This plate joins everything at one end of a gantry that rolls on a rail. Both ends should use the same piece: 120 a year.

Datum: the drive shaft's axis; y backward, z up, in mm.
- Beam, 60 square on its corner: axis at y -35, z 169.
- Lower tube, 50 x 50 x 2, centred on the shaft, butts on the inner face.
- Chain tube, 40 wide: centre y 90, underside z 89.
- Two wheel-truck seats, 35 long in y: centres y -260 and 75, tops at z -28.4. The wheels beneath reach into the plate's plane, up to 25 mm either side of each centre and up to z -58.
- Shaft bearing: M6 at y ±24, z 0. The 12 mm shaft is slid in through the tube.
- Belt idlers, overhung 29 mm: M10 at y ±32.8, z -55.2.
- Switch: M8 x 1 at y 115, z -55.2.

The rail's flank rises to z -100 beneath the plate. One end carries about 300 N, plus 125 N of drive force.

All these positions lie in one plane, so a single flat plate can hold them. The laser cuts the outline from 10 mm S235, and the threads are then drilled and tapped in a jig. The thickness comes from the idlers: their M10 bolts are overhung, and 10 mm gives one diameter of thread.

The outline locates the welded parts. A 90 degree V takes the beam's lower corner, with flanks 45 mm long. A flat shoulder takes the chain tube. The truck seats are notches with 0.3 mm of room at each side that they enclose. Below z -48 they widen, to clear the wheels. A long toe reaches forward to the front truck.

The lower edge is at z -70. That leaves 9.8 mm of metal under the idler holes and 21 mm of air, measured square to the rail's flank. The 26 x 33 window starts level with the lower tube's inner floor, so the shaft's tip slides out without catching. Every hole goes through, so the same plate fits either end. But the bearing's two M6 holes come out under the lower tube's side walls, and a weld all round the tube would run into their threads. So that weld is left out from z -8 to 8 on both sides, which keeps it 5 mm clear of each hole. Of the 193 mm round the tube, 161 mm are still welded.

CAD program (build123d, mm):

```python
"""End plate. A long toe to the front rollers, a neck with a V for the beam, and a shoulder for the chain tube.

It is drawn flat, with the shaft's axis at the origin: x is the brief's y, and y is its z.
The constants count y from the beam's axis and z from the floor, which puts the shaft at y 35, z 703.
"""

from math import sqrt
from build123d import *

ROOT2 = sqrt(2)
HEAVY_PLATE = 10
RAIL = (80, 80, 3)
RAIL_Z = 575
BLOCK = 35
BLOCK_LIFT = 8
BELT_T = 2.2
BELT_LIFT = 1.5
PULLEY_D = 31
IDLER_D = 30
BELT_PLAY = 0.04
IDLER_SPREAD = (PULLEY_D + IDLER_D) / 2 + BELT_T + 2 * BELT_PLAY
BEAM = (60, 60, 3)
BEAM_Z = 872
LOWER_TUBE, SHAFT_Y, SHAFT_Z = (50, 50, 2), 35, 703
CHEEK_LOW = 633
CHEEK_TAIL = 165
TRUCK_FRONT, TRUCK_REAR = -225, 110
SHELF_Y = 125
SHELF_Z = 792
SHAFT_WINDOW = (26, 33)
FLANGE_PITCH = 48
X_SWITCH_Y = 150
SWITCH_D = 8


def ridge(tube):
    """Height of the rounded top corner above the axis of a square tube that stands on its corner."""
    return tube[0] / ROOT2 - 2 * tube[2] * (ROOT2 - 1)


def block_seat(tube):
    """Height of a roller block's tip above the axis of its tube."""
    return tube[0] / ROOT2 + BLOCK_LIFT


IDLER_LIFT = BELT_LIFT + BELT_T + IDLER_D / 2
X_IDLER_Z = RAIL_Z + ridge(RAIL) + IDLER_LIFT
TRUCK_TOP = RAIL_Z + block_seat(RAIL) + BLOCK
SIDES = (-1, 1)
CUT = Mode.SUBTRACT


def outline(*points):
    """A polygon through (x, y), or (x, y, radius) at a rounded corner."""
    with BuildSketch() as sketch:
        Polygon(*[p[:2] for p in points], align=None)
        for x, y, radius in (p for p in points if len(p) == 3):
            fillet(sketch.vertices().sort_by_distance((x, y, 0))[0], radius)
    return sketch.sketch


# The M6 holes come out under the lower tube's side walls, so its weld is left out there from y -8 to 8.
CHEEK_TAPS = [
    *[(s * FLANGE_PITCH / 2, 0, 6) for s in SIDES],
    *[(s * IDLER_SPREAD, X_IDLER_Z - SHAFT_Z, 10) for s in SIDES],
    (X_SWITCH_Y - SHAFT_Y, X_IDLER_Z - SHAFT_Z, SWITCH_D),
]

toe, slot, mouth, vee = TRUCK_FRONT - BLOCK / 2, BLOCK / 2 + 0.3, 28, 34
keel = BEAM_Z - BEAM[0] / ROOT2
with BuildPart() as part:
    with BuildSketch():
        with Locations((-SHAFT_Y, -SHAFT_Z)):
            add(outline(
                (toe + 8, TRUCK_TOP), (TRUCK_FRONT + slot, TRUCK_TOP), (TRUCK_FRONT + slot, 655), (-175, CHEEK_LOW, 10),
                (TRUCK_REAR - mouth, CHEEK_LOW), (TRUCK_REAR - slot, 655), (TRUCK_REAR - slot, TRUCK_TOP),
                (TRUCK_REAR + slot, TRUCK_TOP), (TRUCK_REAR + slot, 655), (TRUCK_REAR + mouth, CHEEK_LOW),
                (CHEEK_TAIL, CHEEK_LOW, 5), (CHEEK_TAIL, 690, 20), (SHELF_Y + 5, SHELF_Z), (SHELF_Y - 25, SHELF_Z),
                (vee + 10, keel + vee), (vee, keel + vee), (0, keel, 3), (-vee, keel + vee), (-vee - 10, keel + vee, 3),
                (-52, 748, 20), (toe + 8, 700, 8)))
        with Locations((0, LOWER_TUBE[2] - LOWER_TUBE[1] / 2)):  # level with the tube's floor, so that the shaft's tip slides out
            RectangleRounded(*SHAFT_WINDOW, 5, align=(Align.CENTER, Align.MIN), mode=CUT)
    extrude(amount=HEAVY_PLATE)
    for x, y, d in CHEEK_TAPS:
        with Locations((x, y)):
            Hole(d / 2)

result = part.part
```
